Design the link between the fourth and fifth joints of a robot arm. Put the origin where their axes cross: J4 runs along z, J5 along x. J4's output is a flange facing −z at z = 154.1, with nine M4 and a 3 mm dowel on a 32 mm circle and an 18 mm spigot; its 62 mm bearing reaches down to z = 158.6, and an 84 mm band ends at z = 168.5. J5's output faces −x at x = −63, with nine M3 and a dowel on a 26 mm circle and the same spigot; its 52 mm bearing reaches out to x = −58.5, and its 75 mm band ends at x = −48. All these screws go in from the link's side. The wrist swings under the link, reaching up to z = 116 at x = 0 and z = 79 at x = −38, and up to 4 mm higher 40 mm to the side. Three leads must pass inside from joint to joint, out of sight. Slipping brakes put 62 N m on the J4 end and 31 N m on the J5 end. It works indoors, and 100 are needed each year.

The link has to start on J4's line and end beside J5, leaving the wrist free to swing, so it is an arched hollow shape. A tube with welded ends would need several cuts and straightening. Sand-cast A356 makes it in one piece, and a pattern is affordable for 100 a year.

The skin is 4 mm thick, 5 mm round the mouths, and flows from an 84 mm round mouth at J4 to a 75 mm one at J5, each 1 mm from its band. Inside each mouth a plate, 5 mm thick under the screw heads, is milled to take the output's spigot, dowel and screws.

Those screws need a straight way in. One window faces down under J4, 42 mm wide for screw heads that span 39 mm. The other faces outward behind J5, 39 mm wide for heads that span 31.5 mm. The same windows carry the core in the mould and let the leads be laid in. Each has a milled ledge and a rebate for a snap-in lid.

The part in FreeCAD (millimetres):

```python
"""Forearm."""

import math

import FreeCAD as App
import Part
from FreeCAD import Vector

FOREARM_LENGTH = 342.5  # along the J4 line to J5
J4_SEAT, J5_SEAT = 136, 16  # where each band begins, along its axis
SPLINE_Z = 6
EDGE = 0.4
FLANGE_THICK, RING_PROUD, LINK_SPIGOT = 4, 0.5, (18, 3)
DOWEL = 3
SLIP = 0.03


class Size:
    def __init__(self, barrel, band, cup, bearing, out_pcd, out_screw, out_screws):
        self.barrel = barrel  # link and band diameter
        self.band = band  # band width
        self.out_pcd = out_pcd
        self.out_screw = out_screw
        self.out_screws = out_screws  # on the output
        # cup: pitch diameter, length; crossed roller bearing: diameter, width, roller circle
        self.out_z = SPLINE_Z + cup[1] + bearing[1] + RING_PROUD + FLANGE_THICK
        self.out_d = bearing[2] - 1.5


MEDIUM = Size(84, 38, (43.2, 27.9), (62, 14, 43), 32, 4, 9)
SMALL = Size(75, 32, (35.6, 24.5), (52, 12, 34.5), 26, 3, 9)
SKIN, WALL, STOCK, BAND_GAP = 4, 3.5, 2, 1  # cast outer wall, inner walls, machining stock, gap from a band to the next link
PLATE, CORE_PRINT = 5, 30  # the plate that a cartridge's output carries
LID_LEDGE = 3.5
CATCH = 2.7
REBATE = (1.2, 3)
FOREARM_TOP, FOREARM_MOUTH = FOREARM_LENGTH - J4_SEAT - MEDIUM.band - BAND_GAP, -(J5_SEAT + SMALL.band + BAND_GAP)
FOREARM_RIBS = (
    (42, FOREARM_TOP, -42, FOREARM_TOP, 42), (42, 158, -42, 159, 42), (42, 146, -42, 149, 42), (41, 126, -43, 140, 42, 2.2, 2),
    (2, 122, -47, 131, 41, 3, 2), (-28, 112, -59, 117, 40.5, 3.1, 2.1), (-42, 83, -72, 86, 39.5, 3.1, 2.3), (-48, 54, -82, 46, 38.5, 3, 2.7),
    (-54, 39.5, -89, -8, 37.5, 2.3, 2.8), (-53, 37.5, -87, -37.5, 37.5, 2, 2.3), (-51, 37.5, -60, -37.5, 37.5),
    (FOREARM_MOUTH, 37.5, FOREARM_MOUTH, -37.5, 37.5))
# a slot-shaped lid: the middle of its seat, outward, lengthwise, long, wide
FOREARM_INNER_LID = (Vector(2, 0, 133), Vector(0.15, 0, -1), Vector(1, 0, 0.15), 54, 49)
FOREARM_OUTER_LID = (Vector(-76, 0, 16), Vector(-1, 0, 0.1), Vector(0.1, 0, 1), 78, 46)
CLEAR = {2.5: 2.9, 3: 3.4, 4: 4.5, 5: 5.5, 6: 6.6}


def facing(at, out, along):
    return App.Placement(at, App.Rotation(along, out.cross(along), out, "ZXY"))


def chamfered(corners):
    """Corners (diameter, z) or (diameter, z, chamfer) as points in the XZ plane."""
    points, out = [Vector(c[0] / 2, 0, c[1]) for c in corners], []
    for k, corner in enumerate(corners):
        if len(corner) > 2:
            for step in (-1, 1):
                way = (points[(k + step) % len(points)] - points[k]).normalize()
                out.append(points[k] + way * corner[2])
        else:
            out.append(points[k])
    return out


def turned(frame, corners):
    points = chamfered(corners)
    section = Part.Face(Part.makePolygon(points + points[:1]))
    return section.revolve(Vector(0, 0, 0), Vector(0, 0, 1), 360).transformed(frame.toMatrix())


def eased(ribs, steps=4):
    """Close-set ribs along the cubic B-spline that the given ones steer."""
    ribs = [(*rib, *(2, 2)[len(rib) - 5:]) for rib in ribs]
    ribs = [[2 * u - v for u, v in zip(ribs[0], ribs[1])], *ribs, [2 * u - v for u, v in zip(ribs[-1], ribs[-2])]]
    spots = [(k, i / steps) for k in range(len(ribs) - 3) for i in range(steps)] + [(len(ribs) - 4, 1)]
    return [[(a * (1 - t) ** 3 + b * (3 * t ** 3 - 6 * t * t + 4) + c * (1 + 3 * t + 3 * t * t - 3 * t ** 3) + d * t ** 3) / 6 for a, b, c, d in zip(*ribs[k:k + 4])] for k, t in spots]


def rib_points(ax, ah, bx, bh, half, full_a, full_b):
    a, b, points = Vector(ax, 0, ah), Vector(bx, 0, bh), []
    for k in range(24):
        c, s = math.cos(k * math.pi / 12), math.sin(k * math.pi / 12)
        full = full_a if c > 0 else full_b
        r = (abs(c) ** full + abs(s) ** full) ** (-1 / full)
        points.append((a + b) * 0.5 + (a - b) * (r * c / 2) + Vector(0, half * r * s, 0))
    return points


def spline(points, start, end):
    """The cubic spline through points at the parameters 0, 1, 2 ..., with the given end derivatives."""
    last = len(points) - 1
    slopes, ratios = [start], [0]
    for k in range(1, last):
        ratios.append(1 / (4 - ratios[-1]))
        slopes.append(((points[k + 1] - points[k - 1]) * 3 - slopes[-1]) * ratios[-1])
    slopes.append(end)
    for k in range(last - 1, 0, -1):
        slopes[k] = slopes[k] - slopes[k + 1] * ratios[k]
    poles = [points[0], points[0] + start * (1 / 3)]
    poles += [points[k] * 2 - points[k + 1] + (slopes[k] * 2 + slopes[k + 1]) * (1 / 3) for k in range(1, last)]
    poles += [points[last] - end * (1 / 3), points[last]]
    curve = Part.BSplineCurve()
    curve.buildFromPolesMultsKnots(poles, [4] + [1] * (last - 1) + [4], [float(k) for k in range(last + 1)], False, 3)
    return curve.toShape()


def flow(ribs, wall=0):
    """One smooth solid through the ribs, or the room that lies a wall's thickness inside it."""
    net, wires = [rib_points(*rib) for rib in eased(ribs)], []
    for i, points in enumerate(net):
        middle = (points[0] + points[12]) * 0.5
        if 0 < i < len(net) - 1:
            runs = [b - a for a, b in zip(net[i - 1], net[i + 1])]
        else:
            runs = [(points[0] - middle).cross(points[6] - middle)] * 24
        normals = [(points[(k + 1) % 24] - points[k - 1]).cross(runs[k]).normalize() for k in range(24)]
        inward = -wall if normals[6].dot(points[6] - middle) > 0 else wall
        p = [point + normal * inward for point, normal in zip(points, normals)]
        a, b = ((p[k + 1] - p[k - 1]) * 0.505 for k in (0, 12))
        wires.append(Part.Wire([spline(p[:13], a, b), spline(p[12:] + p[:1], b * 1.002, a * 1.002)]))
    return Part.makeLoft(wires, True, False, False, 8)


J4_OUTPUT = facing(Vector(0, 0, FOREARM_LENGTH - J4_SEAT), Vector(0, 0, -1), Vector(1, 0, 0))
J5_OUTPUT = facing(Vector(-J5_SEAT, 0, 0), Vector(-1, 0, 0), Vector(0, -1, 0))


def rod(frame, d, z0, z1, x=0, y=0):
    return Part.makeCylinder(d / 2, z1 - z0, Vector(x, y, z0)).transformed(frame.toMatrix())


def lid_prism(lid, grow, z0, z1):
    at, out, along, long, wide = lid
    x, r = (long - wide) / 2, wide / 2 + grow
    a, b, c, d = Vector(-x, -r, z0), Vector(x, -r, z0), Vector(x, r, z0), Vector(-x, r, z0)
    slot = Part.Wire([
        Part.LineSegment(a, b).toShape(),
        Part.Arc(b, Vector(x + r, 0, z0), c).toShape(),
        Part.LineSegment(c, d).toShape(),
        Part.Arc(d, Vector(-x - r, 0, z0), a).toShape()])
    return Part.Face(slot).extrude(Vector(0, 0, z1 - z0)).transformed(facing(at, out, along).toMatrix())


def lid_way(lid):
    """The lid's recess and the window under it, as they are cored."""
    return lid_prism(lid, -STOCK, STOCK, CORE_PRINT + 15).fuse(lid_prism(lid, -LID_LEDGE - STOCK, -WALL - 1, STOCK + 1))


def lid_cut(lid):
    """... and as they are milled, with the rebate in which the barbs catch."""
    return lid_prism(lid, 0, 0, CORE_PRINT + 15).multiFuse([
        lid_prism(lid, -LID_LEDGE, -CATCH - 1, 1),
        lid_prism(lid, REBATE[0] - LID_LEDGE, -CATCH - REBATE[1], -CATCH)])


def nose_way(output, size):
    """The cored recess in which a cartridge's nose turns, with the pad that its flange carries."""
    room, floor, pad = size.barrel - 2 * WALL - 3, size.out_z + 1.5, size.out_z - STOCK
    return turned(output, [(0, size.band - CORE_PRINT), (room, size.band - CORE_PRINT), (room, floor, 2), (size.out_d + 4, floor), (size.out_d + 1, pad), (0, pad)])


def nose_fill(output, size):
    return rod(output, size.barrel - 2, size.band - 1, size.out_z + PLATE + 1)


def nose_cut(output, size):
    bore, pad = LINK_SPIGOT[0], size.out_z
    return turned(output, [(0, pad - 3), (size.out_d + 8, pad - 3), (size.out_d + 8, pad), (bore + 2 * EDGE, pad), (bore, pad + EDGE), (bore, pad + PLATE + 2), (0, pad + PLATE + 2)])


def nose_holes(output, size):
    """The screw holes with their spot faces; the first place of the circle is the dowel's."""
    holes, pad, count = [], size.out_z, size.out_screws + 1
    for k in range(count):
        angle = 2 * math.pi * k / count
        x, y = size.out_pcd / 2 * math.cos(angle), size.out_pcd / 2 * math.sin(angle)
        if k == 0:
            holes.append(rod(output, DOWEL + SLIP, pad, pad + PLATE + 1, x, y))
        else:
            holes.append(rod(output, CLEAR[size.out_screw], pad, pad + PLATE + 1, x, y))
            holes.append(rod(output, 2 * size.out_screw, pad + PLATE, pad + PLATE + 2, x, y))
    return holes


NOSES = ((J4_OUTPUT, MEDIUM), (J5_OUTPUT, SMALL))  # (frame, size) of the cartridges that carry the link
LIDS = (FOREARM_INNER_LID, FOREARM_OUTER_LID)


def hollow():
    """The room in the link, open at its lids."""
    room = flow(FOREARM_RIBS, SKIN)
    for nose in NOSES:
        room = room.cut(nose_fill(*nose))
    for lid in LIDS:
        room = room.cut(lid_prism(lid, WALL, -WALL, CORE_PRINT))
    for lid in LIDS:
        room = room.fuse(lid_way(lid))
    return room


def make_forearm():
    part = flow(FOREARM_RIBS).cut(hollow())
    for nose in NOSES:
        part = part.cut(nose_way(*nose))
    for nose in NOSES:
        part = part.cut(nose_cut(*nose))
    for lid in LIDS:
        part = part.cut(lid_cut(lid))
    for nose in NOSES:
        for hole in nose_holes(*nose):
            part = part.cut(hole)
    return part.removeSplitter()


result = make_forearm()
Part.show(result)
```
